The two tail flaps of a small aircraft are turned by levers inside its body, and this piece holds those levers and all that wears with them, so that a crew can take the lot out through the open tail after letting it down 10 mm. Aft from the nose, it fills a 24 x 39 mm opening centred at 695.5 mm in the tail structure, whose wall is 1.2 mm thick, and is held by M3 screws from the top at 678 and 713 mm. The hinge lines start at 694 mm, 11 mm above the axis, rise 32.5° and sweep back 11°; along each, the 6 mm thick lever lies from 6.5 to 12.5 mm, on a 3 x 6 mm dowel inboard and a 5.5 mm bush with a 9.5 mm flange outboard, and its pushrod pulls with up to 38 N, 3 mm along the line. The flap's own 3.95 mm pin runs in the bush and turns with the lever; it is drawn out with the tail panel, which comes off first. Yearly need: 200.

A worn bush should cost a bush, so everything that rubs, but for the flaps' pins, sits on this one removable piece. I sinter it in PA12, because two forks at compound angles under a curved roof would be awkward to mill and too few to mould.

The roof is 1.4 mm thick and 0.3 mm smaller than the opening each way. A 9 mm wide tab runs on about 10 mm beyond each end of the opening, under the tail structure, and takes the screws in brass inserts, so the screws draw the carrier up against it.

Each fork leaves 7.5 mm for the lever and the bush's flange. Both seats are reamed in line in a jig, 0.04 mm tight for a press fit. Sintered bores scatter by about 0.2 mm, so if only 0.05 mm were left for the reamer, a seat could come out loose. Both are therefore drawn 0.5 mm under their finished size, at 2.46 and 4.96 mm, and drilled in the jig before they are reamed. A 2 mm hole behind the dowel lets it be driven out.

The pull acts inboard of the lever, so a stalled servo puts about 60 N on the dowel and 22 N on the bush. The dowel's seat is only 3.5 mm long. That is the place to test.

CAD program (CadQuery, mm):

```python
"""Lever carrier. Holds all that wears at the tail: bushes, pivots, levers and ball links. It comes out with its pushrods when the motor and both tail panels are off."""

import math
import cadquery as cq

NOSE_R = 42.5
POD_ROWS = [(100, 44), (170, 45), (250, 45.5), (330, 45), (400, 44), (450, 42), (500, 38.5), (550, 34.5), (600, 31.5), (670, 28), (737, 25.5)]  # x, radius
POD_END = POD_ROWS[-1][0]
WALL = 1.2
BOND = 0.2
PLAY = 0.15  # each side of a printed or laser-cut fit
GAP = 0.5  # between the lever and the inboard wall of its fork
TAIL_Z, TAIL_UP = 11, 32.5  # the V's apex above the axis; each panel above the level
TAIL_HINGE_X = 694
TAIL_SWEEP = 11
DRILL_STOCK = 0.5  # the carrier's seats are drawn as sintered, this much under their finished size, as sintered bores scatter by about 0.2
PRESS = 0.04  # bushes and pivots are this much tight in their reamed seats
LEVER_V = 6.5
PIVOT, PIVOT_V, DRIFT_D = (3, 6), 2.5, 2  # a dowel keeps the lever on its axis while the panel is off; it is driven out from behind, through the bush
BUSH_V, BUSH_D = 13.5, 5.5
BLOCK_X = 620
BLOCK_WALL = 1.2
CARRIER = (695.5, 0, 24, 39, 3)
CARRIER_T = 1.4
CARRIER_SCREWS, CARRIER_TABS = (678, 713), ((673.5, 717.5), 9, 18.5)  # from the top of the pod; its tabs' ends, width and underside
FORK, FORK_ROOM = 8, 5.5  # the fork round each lever, and the room in it, to each side of the hinge
TAIL_AT = cq.Location((0, 0, TAIL_Z), (1, 0, 0), TAIL_UP)
TAIL_HINGE = cq.Location((TAIL_HINGE_X, 0, 0), (0, 0, 1), -TAIL_SWEEP)
ALONG_V = cq.Location((0, 0, 0), (1, 0, 0), -90)  # lays z along the span


def rod(place, d, start, end):
    return cq.Workplane(cq.Plane(place)).workplane(offset=start).circle(d / 2).extrude(end - start)


def slab(x, y, z, place=cq.Location((0, 0, 0))):
    return (
        cq.Workplane(cq.Plane(place))
        .workplane(offset=z[0])
        .moveTo((x[0] + x[1]) / 2, (y[0] + y[1]) / 2)
        .rect(x[1] - x[0], y[1] - y[0])
        .extrude(z[1] - z[0])
    )


def pod_line(inset=0):
    rows = [(x, r - inset) for x, r in [(NOSE_R, NOSE_R), *POD_ROWS]]
    end = (rows[-1][0] - rows[-2][0], rows[-1][1] - rows[-2][1])
    return cq.Workplane("XZ").spline(rows, tangents=[(1, 0.02), end])


POD_LINE = pod_line().val()


def pod_radius(x):
    low, high = 0, 1
    for _ in range(24):
        mid = (low + high) / 2
        low, high = (mid, high) if POD_LINE.positionAt(mid).x < x else (low, mid)
    return POD_LINE.positionAt(low).z


def pod_body(inset=0):
    """The pod behind its nose, with the seam underneath."""
    return (
        pod_line(inset)
        .lineTo(POD_END, 0)
        .lineTo(NOSE_R, 0)
        .close()
        .revolve(360, (0, 0, 0), (1, 0, 0))
        .rotate((0, 0, 0), (1, 0, 0), 180)
    )


def on_top(x):
    """On the pod's back, square to it."""
    return cq.Location((x, 0, pod_radius(x)), (0, 1, 0), math.degrees(math.atan2(pod_radius(x - 5) - pod_radius(x + 5), 10)))


hinge = TAIL_AT * TAIL_HINGE
hinge_line = hinge * ALONG_V
CARRIER_PLACES = [on_top(x) for x in CARRIER_SCREWS]
CARRIER_SEATS = [(hinge_line, BUSH_D - PRESS, BUSH_V - 1), (hinge_line, PIVOT[0] - PRESS, PIVOT_V)]
CARRIER_INSERTS = [place * cq.Location((0, 0, -WALL - BOND - BLOCK_WALL - PLAY)) for place in CARRIER_PLACES]


def socket(line, bore, floor):
    """A blind seat as it is sintered, a little under its drill."""
    bore -= DRILL_STOCK
    seat = (
        cq.Workplane("XZ")
        .moveTo(0, floor - 0.3 * bore)
        .lineTo(bore / 2 - 0.1, floor)  # the drill's point
        .lineTo(bore / 2, floor)
        .lineTo(bore / 2, 30)
        .lineTo(0, 30)
        .close()
        .revolve(360, (0, 0, 0), (0, 1, 0))
    )
    return cq.Workplane(obj=seat.val().moved(line))


(x, _, length, width, r), (ends, wide, under) = CARRIER, CARRIER_TABS
fork = (
    slab((-FORK, FORK), (-6, 25), (-2, 20), hinge)
    .union(slab((-FORK, FORK), (-6, LEVER_V - GAP), (-3, 0), hinge))
    .union(slab((-FORK, FORK), (BUSH_V, 25), (-FORK_ROOM, 0), hinge))
)
right = fork.intersect(slab((BLOCK_X, POD_END), (0, 40), (0, 40)))
holes = [
    slab((-FORK_ROOM, FORK_ROOM), (LEVER_V - GAP, BUSH_V), (-20, 20), hinge),
    *(socket(*seat) for seat in CARRIER_SEATS),
    rod(hinge_line, DRIFT_D, -10, LEVER_V),
]

outline = (
    cq.Workplane("XY")
    .center(x, 0)
    .rect(length - 2 * PLAY, width - 2 * PLAY)
    .extrude(60)
    .edges("|Z")
    .fillet(r)
)
core = pod_body(WALL + BOND + CARRIER_T).cut(right).cut(right.mirror("XZ"))
tabs = pod_body(WALL + BOND + BLOCK_WALL).intersect(slab(ends, (-wide / 2, wide / 2), (under, 40)))

carrier = pod_body(WALL + BOND).intersect(outline).cut(core).union(tabs)
for hole in holes:
    carrier = carrier.cut(hole).cut(hole.mirror("XZ"))
for place in CARRIER_INSERTS:
    carrier = carrier.cut(rod(place, 4, -4, 1))  # M3 inserts
    carrier = carrier.cut(rod(place, 3.2, -8, 1))

result = carrier
```
